A hollow reducer that rolls a robot's forearm wrist is turned through this gear wheel, which takes up to 84 N m at 1,150 rpm from a pinion of 20 teeth, module 1.5, at 75 mm centre distance. It is pressed on the reducer's 49.03 mm input shaft, against a 52 mm shoulder; from that shoulder the shaft offers 21 mm, with a key 6 mm wide and 20 mm long that stands 2.5 mm proud, and the pinion's teeth lie 4 to 22 mm away. The housing's bore is 132 mm, another wheel begins 27 mm from the shoulder, grease surrounds everything, and 400 wheels are made a year.

At 75 mm from a pinion of 20 teeth, the wheel has 80 teeth and is 123 mm across, which leaves 4.5 mm to the housing. Its teeth are 16 mm wide, so the pinion overlaps them by 1 mm at each side and small errors along the shaft don't matter.

The toothed rim starts 5 mm from the shoulder. A 70 mm hub fills that gap, so the wheel seats on the shoulder and uses all 21 mm of shaft. The hub's wall is 10.5 mm, or 7.7 mm over the keyway.

The key sees 84 N m / 24.5 mm = 3.4 kN, or 98 MPa on its 14 × 2.5 mm of straight flank, before the press fit helps.

The wheel is turned, broached and hobbed from 16MnCr5, then case-hardened. The bore is ground afterwards, because hardening distorts it and it must be right for the press fit.

The part in FreeCAD (millimetres):

```python
"""A4 wheel. Z runs along the forearm: the input shaft's shoulder is at z = 684, and distances from it run toward lower z."""

import math
import FreeCAD as App
import Part
from FreeCAD import Vector


def polar(r, angle):
    return Vector(r * math.cos(math.radians(angle)), r * math.sin(math.radians(angle)), 0)


ARM_L = 1000
BACKLASH = 0.05  # modules
LEAD = 0.5  # every edge has a lead-in
KEY_WIDTH, KEY_SUNK = 6, 3.5
R4_LENGTH = 90  # hollow cycloidal reducer 56 to 1, 1900 N m
A4_X = 775
MODULE, TEETH, START, END = 1.5, 80, 663, 679
GEARBOX_X = A4_X - R4_LENGTH
A4_WHEEL_BORE = 49
A4_WHEEL_OUTSIDE = ((123 - 2 * LEAD, START), (123, START + LEAD), (123, END - LEAD), (123 - 2 * LEAD, END),
    (70, END), (70, GEARBOX_X - 1 - LEAD), (70 - 2 * LEAD, GEARBOX_X - 1))  # turned profiles, as (diameter, z)
A4_WHEEL_INSIDE = ((A4_WHEEL_BORE + 2 * LEAD, START), (A4_WHEEL_BORE, START + LEAD),
    (A4_WHEEL_BORE, GEARBOX_X - 1 - LEAD), (A4_WHEEL_BORE + 2 * LEAD, GEARBOX_X - 1))


def half_section(outside, inside):
    """The face that is revolved about Z."""
    corners = [Vector(d / 2, 0, z) for d, z in (*outside, *inside[::-1])]
    return Part.Face(Part.makePolygon(corners + corners[:1]))


def key_height(width):
    return min(width, 7)


def keyway_reach(width, sunk, d):
    return round(d / 2 - sunk + key_height(width) + 0.3, 1)


def half_tooth(module, teeth, r):
    """Half the angle that an involute tooth of 20 degrees spans at radius r."""
    pitch, pressure = module * teeth / 2, math.radians(20)
    here = math.acos(min(pitch * math.cos(pressure) / r, 1))
    return math.degrees((math.pi / 2 - BACKLASH) * module / (2 * pitch) + math.tan(pressure) - pressure - math.tan(here) + here)


def tooth_gaps(module, teeth, start, end):
    pitch = module * teeth / 2
    root, tip = pitch - 1.25 * module, pitch + 1.05 * module
    low, high = [[polar(r, side * (180 / teeth - half_tooth(module, teeth, r))) for r in (root, pitch, tip)] for side in (-1, 1)]
    outer = Vector(tip + 0.3, 0, 0)
    edges = [
        Part.Arc(*low).toShape(),
        Part.LineSegment(low[2], outer).toShape(),
        Part.LineSegment(outer, high[2]).toShape(),
        Part.Arc(*high[::-1]).toShape(),
        Part.Arc(high[0], Vector(root, 0, 0), low[0]).toShape(),
    ]
    gap = Part.Face(Part.Wire(edges)).extrude(Vector(0, 0, end - start))
    gap.translate(Vector(0, 0, start))
    return [gap.rotated(Vector(0, 0, 0), Vector(0, 0, 1), (k + 0.5) * 360 / teeth) for k in range(teeth)]


# The seam of the turned blank lies in a tooth gap and in the keyway
section = half_section(A4_WHEEL_OUTSIDE, A4_WHEEL_INSIDE)
section.rotate(Vector(0, 0, 0), Vector(0, 0, 1), 180 / TEETH)
wheel = section.revolve(Vector(0, 0, 0), Vector(0, 0, 1), 360)

keyway = Part.makeBox(keyway_reach(KEY_WIDTH, KEY_SUNK, A4_WHEEL_BORE), KEY_WIDTH, 2 * ARM_L, Vector(0, -KEY_WIDTH / 2, -ARM_L))
wheel = wheel.cut(keyway)
wheel = wheel.cut(tooth_gaps(MODULE, TEETH, START, END))

result = wheel
Part.show(result)
```
